- The joint between a specimen stage and its post, in a vacuum chamber with argon plasma. By hand, the user tilts the stage anywhere from level to 90°, and it must stay there.
- Datum: the horizontal tilt axis, where it crosses the post's axis.
- Post: 13 mm across, cut away to its middle to leave an upright flat. An M4 thread for the clamp screw lies on the tilt axis. The cut ends in a level step 6 mm below the axis, and the post's top is 5 mm above it.
- Stage: 50 mm across and 11 mm thick, with an M5 thread through its middle. Level, its underside is 11.5 mm above the axis. Nothing may stand out of its top.
- Worst load: 50 N sideways at the stage's top, 22.5 mm above the axis.
- No coatings or grease. One per machine, 150 a year.

Tilt needs a friction joint with two firm ends, and the post's step can serve for both. The lap's foot lies 6 mm under the axis and rests on the step when the stage is level. One lower corner is rounded to 6 mm about the axis, so it rolls past the step until the lap's side lands there at 90°. The other corner is square and blocks tilting the wrong way.

The lap is 12 mm wide and 5 mm thick. At its 4.3 mm hole the 50 N knock gives 50 × 22.5 / 32 = 35 MPa, which is little for stainless 304.

Above it a seat, 16 mm across and 3 mm thick, clears the post's top by 3.5 mm. The M5 stud is 9.5 mm long and ends 1.5 mm below the stage's top. A relief at its root lets the stage screw down flat.

Stud and seat are turned, then the lap is milled from the same bar.

The part in build123d (millimetres):

```python
"""Stage knuckle."""

from build123d import *

UP = (0, 0, 1)
REAR = (1, 0, 0)
LEFT = (0, 1, 0)
UNDER = (Align.CENTER, Align.CENTER, Align.MAX)
PITCH = {3: 0.5, 4: 0.7, 5: 0.8, 8: 1.25}


def spot(x, y, z, way=UP):
    """A place whose z axis looks that way."""
    return Location(Plane((x, y, z), x_dir=LEFT if way[0] else REAR, z_dir=way))


STAGE_T = 11
STAGE_Z = 360
TILT_Z, LAP_R, LAP_T, TILT_HOLE = 348.5, 6, 5, 4.3
SEAT_UP = STAGE_Z - TILT_Z
SEAT_D = 16
SEAT_T = 3
STUD_L = STAGE_T - 1.5


def drill(places, d, depth):
    with Locations(*places):
        Cylinder(d / 2, depth, align=UNDER, mode=Mode.SUBTRACT)


def outline(points, plane=Plane.XY):
    """A polygon of (u, v), or (u, v, radius) where the corner is round."""
    with BuildSketch(plane) as sketch:
        area = sum(a[0] * b[1] - a[1] * b[0] for a, b in zip(points, [*points[1:], points[0]]))
        Polygon(*[p[:2] for p in points[::1 if area > 0 else -1]], align=None)
        for u, v, radius in (p for p in points if len(p) == 3):
            fillet(sketch.vertices().sort_by_distance((u, v, 0))[0], radius)
    return sketch.sketch


def turn(points, mode=Mode.ADD):
    """Revolves an outline of (radius, z) about z."""
    revolve(outline(points, Plane.XZ), axis=Axis.Z, mode=mode)


def along_y(points, y, mode=Mode.ADD):
    """Extrudes an outline of (x, z) between two values of y."""
    extrude(outline(points, Plane.XZ.offset(-y[0])), y[1] - y[0], dir=LEFT, mode=mode)


def knuckle_blank():
    stud, root, relief, top = 2.5, 1.9, SEAT_UP + 2 * PITCH[5], SEAT_UP + STUD_L  # M5
    with BuildPart() as blank:
        turn([(0, -LAP_R), (SEAT_D / 2, -LAP_R), (SEAT_D / 2, SEAT_UP), (root, SEAT_UP), (root, relief), (stud, relief), (stud, top - stud + root), (root, top), (0, top)])
    return blank.part


r, root = LAP_R, SEAT_UP - SEAT_T
with BuildPart() as knuckle:
    add(knuckle_blank())
    split(bisect_by=Plane.XY.offset(root))
    along_y([(-r, -r), (r, -r, r), (r, root), (-r, root)], (0, LAP_T))  # its foot stops the stage level, its side upright
    drill([spot(0, LAP_T, 0, LEFT)], TILT_HOLE, LAP_T)

result = knuckle.part
```
